This part holds the swivelling front wheel of a robotic mower to its chassis. It takes two bought plain bushes for the wheel's steel stem: 8 mm bore, 10 mm outside for an H7 seat, 7.5 mm long with a flange of 15 × 1 mm.

Datum is the chassis's underside on the stem's upright axis. Above it is a closed pocket, 26 mm wide at the mouth and 33.5 mm deep, slightly tapered. Blind holes for 3.9 mm thread-forming screws lie 33 mm to each side. The lower bush's flange must end 4 mm below the datum, where the wheel fork runs against it. The upper one must end 21 mm above, because a clip on the stem lands there after dropping 5 mm when the mower is lifted.

A kerb can push the wheel back with 97 N, 59 mm below the datum. The stem must turn and drop freely by its own weight, in wet and dirt. Yearly need: 40,000.

Free movement depends on two bushes standing in line, while a kerb blow tries to tip them. PA6-GF30 is stiff enough, and a moulding gives the shape. Moulding alone would not hold an H7 seat, so the cored hole is drilled and reamed to 10 mm straight through in one pass.

A 3 mm flange, 30 × 80 mm, lies under the chassis with a screw hole at each end. A tower rises 20 mm into the pocket, about 15 mm across, with 2.5 mm of wall round the bushes. With a 1 mm bush flange at each end, the running faces come to −4 and +21 mm as asked.

The bushes' middles are 16.5 mm apart, so the 97 N blow puts about 350 N on the upper and 445 N on the lower. On 8 × 6.5 mm that is 8.6 MPa.

A ring of 25.8 mm, 4 mm high, fits the pocket's mouth. It centres the housing and takes the sideways push off the screws.

CAD program (FreeCAD, mm):

```python
"""Caster housing. Its bore is reamed to the H7 that the bushes are made for, so that they keep their size and stand in line.
The stem's axis is z, upward; the chassis's underside, the brief's datum, lies at z = 94."""

import math
import FreeCAD as App
import Part
from FreeCAD import Vector

WALL = 3
DRAFT = 0.75
SIDES = (-1, 1)
CLEAR = 4.5
STEP_Z = 94
TOWER_TOP = 114
CASTER_SCREW_Y = 33
CASTER_POCKET = (26, 127.5)


def lean(length, draft=DRAFT):
    """What a drafted wall gains over that length."""
    return abs(length) * math.tan(math.radians(draft))


def outline(length, width, radius, z=0, inset=0):
    """A centred oblong with round corners at height z, moved inward by inset."""
    x, y = length / 2 - radius, width / 2 - radius
    arcs = []
    for k, (cx, cy) in enumerate([(x, y), (-x, y), (-x, -y), (x, -y)]):
        circle = Part.Circle(Vector(cx, cy, z), Vector(0, 0, 1), radius - inset)
        arcs.append(Part.ArcOfCircle(circle, k * math.pi / 2, (k + 1) * math.pi / 2))
    edges = []
    for k, arc in enumerate(arcs):
        edges.append(Part.LineSegment(arcs[k - 1].EndPoint, arc.StartPoint).toShape())
        edges.append(arc.toShape())
    return Part.Wire(edges)


FLANGED_BUSH_OD = 10  # housing bore

foot = STEP_Z - WALL
size = (30, 2 * CASTER_SCREW_Y + 14, 12)
plate = Part.makeLoft([outline(*size, foot), outline(*size, STEP_Z, lean(WALL))], True, True)
tower = Part.makeCone(7.8, 7.5, TOWER_TOP - STEP_Z, Vector(0, 0, STEP_Z))

pocket = CASTER_POCKET[0] / 2
ring = Part.makeCone(pocket - 0.1, pocket - 0.3, 4, Vector(0, 0, STEP_Z))
ring = ring.cut(Part.makeCone(pocket - 2.2, pocket - 2, 4, Vector(0, 0, STEP_Z)))
housing = plate.fuse(tower).fuse(ring).removeSplitter()

seat = FLANGED_BUSH_OD / 2
bore = Part.makeCylinder(seat, TOWER_TOP - foot - 0.8, Vector(0, 0, foot + 0.4))
bore = bore.fuse(Part.makeCone(seat + 0.4, seat, 0.4, Vector(0, 0, foot)))
bore = bore.fuse(Part.makeCone(seat, seat + 0.4, 0.4, Vector(0, 0, TOWER_TOP - 0.4)))
housing = housing.cut(bore)

for side in SIDES:
    housing = housing.cut(Part.makeCylinder(CLEAR / 2, WALL, Vector(0, side * CASTER_SCREW_Y, foot)))

result = housing.removeSplitter()
Part.show(result)
```
